Each rotor of a toy quadcopter has a geared motor. This part holds motor and rotor bearings at their centres and shields the gear; 800,000 a year. Datum: rotor axis, body seam at height 0, x outboard, mm.

- Hangs under a body ring 23 across whose underside is at −0.9. The ring has holes of 6.0 on the axis and 9.0 round the motor, and air slots 5.4 × 2.8 at (3.2, ±5).
- Two 1.7 screws from below at radius 5.1, at 0° and 120°.
- Motor: 7 × 20 can at x −9.75, front face at −12.5, shaft down. It needs cooling air.
- Two oil-filled bushes, 4 across, 2 long, undersides at −9 and +5; 2 mm shaft.
- Gear 17.2 across, from −16 to −14.2; pinion 3.5 across.
- Tube top passes a 6.1 hole at 6.1 to 7.
- Lift 0.39 N; tooth load 0.55 N.

Press fits, a warm motor and bearing oil call for a tough plastic that stands all three: PA6, injection moulded.

The tube has 3.9 mm seats for the 4 mm bushes. Each seat ends in a shoulder, and lift presses the lower bush against its own. The barrel grips the front 4.5 mm of the can in a 6.9 mm seat above a 0.8 mm lip. Above that grip three windows lay the can open to the air.

Tooth load tries to part the two axes, so a 1.1 mm rib ties barrel to tube down to the top of the lower bush.

A cup 20.8 mm across reaches down to −16.9, 0.9 mm below the gear. Six windows let the air out. The bottom 3.1 mm of the cup stays a closed ring, which covers the teeth from the side.

The part in build123d (millimetres):

```python
"""Motor carrier. A cup under the pod that guards the gear, with the rotor's bearing tube and the motor's barrel."""

import math
from build123d import *

WALL = 0.9
DRAFT, RIB_DRAFT = 3, 0.75
POD_WINDOW = (3.2, 5, (5.4, 2.8))  # x, y and size of two more ways for the downwash, through the pod's ring and its carrier's floor
CLEAR_D = 2.1
POD_SCREW_RADIUS = 5.1
CARRIER_SCREW_ANGLE = 120
MODULE, PINION_TEETH, GEAR_TEETH = 0.3, 9, 56
MOTOR_X = -MODULE * (PINION_TEETH + GEAR_TEETH) / 2
MOTOR_D = 7
MOTOR_Z = -12.5
MOTOR_PRESS, BARREL_D, BARREL_TOP, MOTOR_LIP, MOTOR_GRIP = 0.1, 8.8, 1, 0.8, 4.5
BARREL_WINDOWS = [(46, 2.8), (-46, 2.8), (180, 7)]  # direction from the motor's axis, width
GEAR_Z = -16
GEAR_HUB = 6.3
BUSH_D = 4
BUSH_LENGTH = 2
BUSH_PRESS = 0.1
BUSH_PROUD = 0.2
WASHER_T = 0.3
END_PLAY = 0.4
LOWER_BUSH_Z = GEAR_Z + GEAR_HUB + WASHER_T + END_PLAY
UPPER_BUSH_Z = LOWER_BUSH_Z + 14
RETAINER_Z = UPPER_BUSH_Z + BUSH_LENGTH
TUBE_D, TUBE_BORE, TUBE_LEAD, TIE_WALL = 5.7, 3.2, 0.35, 1.1
SKIRT_RADIUS, SKIRT_Z, SKIRT_RING = 10.4, -16.9, 3.1
SKIRT_WINDOWS = [(26, 38), (76, 38), (122, 30)]  # direction to either side, and the angle that it spans


def tan(degrees):
    return math.tan(math.radians(degrees))


def polar(radius, degrees):
    return radius * math.cos(math.radians(degrees)), radius * math.sin(math.radians(degrees))


POD_SCREW = Pos(POD_SCREW_RADIUS, 0)  # through carrier and lower shell into the upper shell
CARRIER_SCREW = Pos(*polar(POD_SCREW_RADIUS, CARRIER_SCREW_ANGLE))  # into the lower shell, so that the drives stay on it when it is open
POD_WINDOWS = [Pos(POD_WINDOW[0], side * POD_WINDOW[1]) for side in (1, -1)]


def post(diameter, z0, z1, draft=RIB_DRAFT):
    """A round boss or core of that diameter at z0, which narrows toward z1."""
    way = Plane((0, 0, z0), z_dir=(0, 0, z1 - z0))
    return Solid.make_cone(diameter / 2, diameter / 2 - abs(z1 - z0) * tan(draft), abs(z1 - z0), way)


def rib(length, width, z0, z1, draft=RIB_DRAFT):
    """A rib or core of that size at z0, which narrows toward z1."""
    less = 2 * abs(z1 - z0) * tan(draft)
    ends = [Wire.make_rect(length, width, Plane.XY.offset(z0)), Wire.make_rect(length - less, width - less, Plane.XY.offset(z1))]
    return Solid.make_loft(ends, ruled=True)


def level_edges(part, z):
    return [e for e in part.edges() if all(abs((e @ t).Z - z) < 1e-4 for t in (0, 0.5, 1))]


def skirt_windows():
    """The windows of the carrier's cup, open through its floor and closed below by a ring.."""
    sill = SKIRT_Z + SKIRT_RING
    with BuildPart() as part:
        with BuildSketch(Plane.XY.offset(-WALL)):
            for angle, span in SKIRT_WINDOWS:
                with Locations(Rot(0, 0, angle), Rot(0, 0, -angle)):
                    Polygon(*[polar(SKIRT_RADIUS + reach, side * span / 2) for reach, side in ((-3, -1), (3, -1), (3, 1), (-3, 1))], align=None)
        extrude(amount=sill + WALL, taper=DRAFT)
        add(post(2 * (SKIRT_RADIUS - 1.6), -WALL, sill, -DRAFT), mode=Mode.SUBTRACT)
    return part.part


def barrel_windows():
    """They lay the motor's can open to the air, from its seat upward.."""
    return [Pos(MOTOR_X, 0) * Rot(0, 0, angle) * Pos(MOTOR_D / 2, 0) * rib(width / 2 + 1.6, width, BARREL_TOP, MOTOR_Z + MOTOR_GRIP, DRAFT) for angle, width in BARREL_WINDOWS]


floor, lip = -2 * WALL, MOTOR_Z - MOTOR_LIP
low, high = LOWER_BUSH_Z + BUSH_PROUD, RETAINER_Z - BUSH_PROUD
seat, bush_seat = (MOTOR_D - MOTOR_PRESS) / 2, (BUSH_D - BUSH_PRESS) / 2
with BuildPart() as part:
    add(post(2 * SKIRT_RADIUS, -WALL, SKIRT_Z))
    add(post(2 * (SKIRT_RADIUS - 1), floor, SKIRT_Z, -RIB_DRAFT), mode=Mode.SUBTRACT)
    add(skirt_windows(), mode=Mode.SUBTRACT)
    add(post(TUBE_D + 0.1, -WALL, high))
    chamfer(level_edges(part, high), TUBE_LEAD)
    add(post(TUBE_D, floor, low))
    with Locations((MOTOR_X, 0)):
        add(post(BARREL_D, -WALL, BARREL_TOP, 2))
        add(post(BARREL_D, -WALL, SKIRT_Z))
    with BuildPart(mode=Mode.SUBTRACT):  # room for the mesh
        add(Pos(MOTOR_X, 0) * post(MOTOR_D - 0.1, lip, SKIRT_Z, -1))
        add(post(MODULE * GEAR_TEETH + 1.8, lip, SKIRT_Z, -1))
    barrel_side, tube_side = MOTOR_X + (BARREL_D - WALL) / 2, (WALL - TUBE_D) / 2
    with Locations(((barrel_side + tube_side) / 2, 0)):  # ties barrel to tube, down to the lower bush's seat, and so holds the gears' centres
        add(rib(tube_side - barrel_side, TIE_WALL, floor, LOWER_BUSH_Z + BUSH_LENGTH))
    with BuildSketch(Plane.XZ):  # grips the can's front end, with a lead-in above and a lip below
        lead = MOTOR_Z + MOTOR_GRIP
        with Locations((MOTOR_X, 0)):
            Polygon((0, lip), (2.3, lip), (2.3, MOTOR_Z), (seat, MOTOR_Z), (seat, lead), (seat + 0.07, lead + 0.5),
                    (seat + 0.2, BARREL_TOP - 0.3), (seat + 0.33, BARREL_TOP), (0, BARREL_TOP), align=None)
    revolve(axis=Axis((MOTOR_X, 0, 0), (0, 0, 1)), mode=Mode.SUBTRACT)
    add(barrel_windows(), mode=Mode.SUBTRACT)
    with BuildSketch(Plane.XZ):  # two bush seats with shoulders
        under, over = LOWER_BUSH_Z + BUSH_LENGTH, UPPER_BUSH_Z
        Polygon((0, low), (bush_seat + 0.2, low), (bush_seat, low + 0.3), (bush_seat, under), (TUBE_BORE / 2 + 0.09, under), (TUBE_BORE / 2 - 0.09, over),
                (bush_seat, over), (bush_seat, high - 0.3), (bush_seat + 0.2, high), (0, high), align=None)
    revolve(axis=Axis.Z, mode=Mode.SUBTRACT)
    with BuildSketch(Plane.XY.offset(-WALL)):
        with Locations(POD_SCREW, CARRIER_SCREW):
            Circle(CLEAR_D / 2)
        with Locations(*POD_WINDOWS):
            SlotOverall(*POD_WINDOW[2])
    extrude(amount=-WALL, mode=Mode.SUBTRACT)

result = part.part
```
